- Four of these hold a sheet-metal belt guard off its back plate.
- Distance from the plate's face to the guard's inside: 44.
- Back plate: an M4 screw comes through it and stands out 8.5.
- Guard: 1 mm sheet, held by an M4 × 8 button screw, which enters by 7. It is taken off for belt checks twice a year.
- Beside two of the posts, a movable plate comes within 4.5 of the post's axis.
- Load: someone pushes the guard sideways with 200 N, shared by all four.
- Needed: 2,400 a year.

The post is a plain spacer, so it should need as little work as possible. Drawn 6061 rod keeps its own surface; it is only faced to 44 and tapped at both ends.

The movable plate limits the diameter to less than 9. I take 8, a stock size, which leaves 0.5 and still gives 2 of wall round an M4 thread.

Both ends have the same thread, 10 deep. It takes the 8.5 and the 7 of the two screws, and the post can go in either way round. Small chamfers clear the burrs, so the ends seat flat.

A 200 N push puts 50 N on each post: 50 × 44 / 47 = 47 MPa at the threaded foot, which is low for 6061-T6.

The part in FreeCAD (millimetres):

```python
"""Cover post."""

import FreeCAD as App
import Part
from FreeCAD import Vector

PITCH = {3: 0.5, 4: 0.7, 5: 0.8, 6: 1, 8: 1.25}
CORE = {3: 2.5, 4: 3.3, 5: 4.2, 6: 5, 8: 6.8}
ROD_M = 4
ROD_CHAMFER = 0.3
CASE_COVER_L = 45
CASE_COVER_T = 1
POST_D, POST_L, POST_THREAD = 8, CASE_COVER_L - CASE_COVER_T, 10
SIDES = (-1, 1)


def bored(shape, mouths, way, d, depth):
    for at in mouths:
        shape = shape.cut(Part.makeCylinder(d / 2, depth, at, way))
    return shape


def drilled(shape, mouths, way, d, depth):
    """Blind holes that end in the drill's point."""
    shape = bored(shape, mouths, way, d, depth)
    for at in mouths:
        shape = shape.cut(Part.makeCone(d / 2, 0, 0.3 * d, at + way * depth, way))
    return shape


def tapped(shape, mouths, way, m, depth):
    """Blind threads, drilled three pitches deeper."""
    shape = drilled(shape, mouths, way, CORE[m], depth + 3 * PITCH[m])
    return bored(shape, mouths, way, m, depth)


d = POST_D
length = POST_L
depth = POST_THREAD

rod = Part.makeCylinder(d / 2, length, Vector(0, 0, -length / 2))
rod = rod.makeChamfer(ROD_CHAMFER, [e for e in rod.Edges if isinstance(e.Curve, Part.Circle)])
for e in SIDES:
    rod = tapped(rod, [Vector(0, 0, e * length / 2)], Vector(0, 0, -e), ROD_M, depth)

result = rod
Part.show(result)
```
